The electronics of a desktop printer stand upright on the left of its frame, on one carrier. y runs rearward and z up from the case's lower front corner; depth counts left from the frame's bosses.

- Frame: three M3 threads at (y, z) = (9, 46), (44, 15), (42, 64).
- Controller board: back at depth 9, holes 96 x 76 about (67, 52).
- A plate with two more boards: seats at depth 26, at (18, 6) and (112, 6).
- Cover, 136 x 103: screws from the left at (8, 95) and (8, 20), seats at depth 17; screws from the right into the cover at (129, 96) and (129, 52), where its seats, like its rim, lie at depth 3.
- M4 cable clip on the frame's side at (46, 82), seat 4 mm right of the bosses' faces.
- Cables cross near (8, 33), (8, 70), (128, 74) and (88, 6); the thickest there are 4, 7, 3.5 and 2.5 mm.
- Total load 0.3 kg; indoor air.
- 100 sets a year.

One flat plate with posts meets all of this: every seat lies parallel to the frame, only at its own depth. The plate is 136 x 103 mm and 3 thick, with rounded corners to follow the cover.

The controller stands on four posts 6 mm high. Two posts of 23 mm carry the second plate in front of it, and two of 14 mm take the cover's front screws. Tapping screws hold the boards, which are seldom removed. The cover's posts and the clip's boss get brass inserts, because those screws are undone in service or pulled by a moving cable.

Four slots, 7 and 9 mm wide, let the cables through where they cross.

All three frame screws lie in the front third, so the rear overhangs; with 0.3 kg on it this is acceptable. PA12 powder printing makes posts on both faces at once, and 100 a year do not justify a mould.

The model, in CadQuery:

```python
"""Case chassis. x runs right from the plate's left face; the frame's bosses end at x = 3, so depth is 3 - x."""

import cadquery as cq

CLEAR = {2.2: 2.6, 2.9: 3.4, 3: 3.4, 4: 4.5, 5: 5.5}  # clearance holes
PILOT = {2.2: 1.7, 2.9: 2.3}  # holes for tapping screws
INSERT_D = 4
INSERT_L = 4
CLIP_INSERT_D = 5
CLIP_BOSS = 10
CASE_L = 136
CASE_H = 103
CASE_R = 8
CHASSIS_T = 3
CASE_BOSSES = [(9, 46), (44, 15), (42, 64)]  # along y and z from the case's corner
COVER_SCREWS, COVER_REAR_SCREWS, COVER_POST = [(8, 95), (8, 20)], [(129, 96), (129, 52)], 14
CONTROLLER_AT = (67, 52)
CONTROLLER_HOLES = (96, 76)
POST_HIGH = 6
PLATE_POST = 23
PLATE_SCREWS = [(18, 6), (112, 6)]
CASE_CLIP = (CHASSIS_T + 4, 46, 82)


def grid(pitch_x, pitch_y):
    return [(x * pitch_x / 2, y * pitch_y / 2) for x in (-1, 1) for y in (-1, 1)]


def bosses(points, x, d, length):
    """Cylinders that start at the points, given along y and z, and run right from x."""
    return cq.Workplane("YZ", origin=(x, 0, 0)).pushPoints(points).circle(d / 2).extrude(length)


CONTROLLER_POSTS = [(CONTROLLER_AT[0] + u, CONTROLLER_AT[1] + v) for u, v in grid(*CONTROLLER_HOLES)]
CHASSIS_WINDOWS = [([(8, 30), (8, 36)], 4.5), ([(8, 60), (8, 82)], 4.5), ([(127.5, 64), (127.5, 84)], 4.5), ([(80, 6.5), (96, 6.5)], 3.5)]  # ends and half width

chassis = (
    cq.Workplane("XY")
    .box(CHASSIS_T, CASE_L, CASE_H, centered=False)
    .edges("|X")
    .fillet(CASE_R - 1.5)
    .union(bosses(COVER_SCREWS, -COVER_POST, 8, COVER_POST))
    .union(bosses(CONTROLLER_POSTS, -POST_HIGH, 7, POST_HIGH))
    .union(bosses(PLATE_SCREWS, -PLATE_POST, 7, PLATE_POST))
    .cut(bosses(PLATE_SCREWS, -PLATE_POST, PILOT[2.9], 9))
    .cut(bosses(COVER_SCREWS, -COVER_POST, INSERT_D, INSERT_L + 2))
    .cut(bosses(CONTROLLER_POSTS, -POST_HIGH, PILOT[2.9], POST_HIGH + CHASSIS_T))
    .union(bosses([CASE_CLIP[1:]], 0, CLIP_BOSS, CASE_CLIP[0]))
    .cut(bosses([CASE_CLIP[1:]], 0, CLIP_INSERT_D, CASE_CLIP[0]))
    .cut(bosses(CASE_BOSSES + COVER_REAR_SCREWS, 0, CLEAR[3], CHASSIS_T))
)

for ((y0, z0), (y1, z1)), half in CHASSIS_WINDOWS:
    length = (y1 - y0) + (z1 - z0) + 2 * half
    window = (
        cq.Workplane("YZ")
        .center((y0 + y1) / 2, (z0 + z1) / 2)
        .slot2D(length, 2 * half, 90 if y0 == y1 else 0)
        .extrude(CHASSIS_T)
    )
    chassis = chassis.cut(window)

result = chassis
```
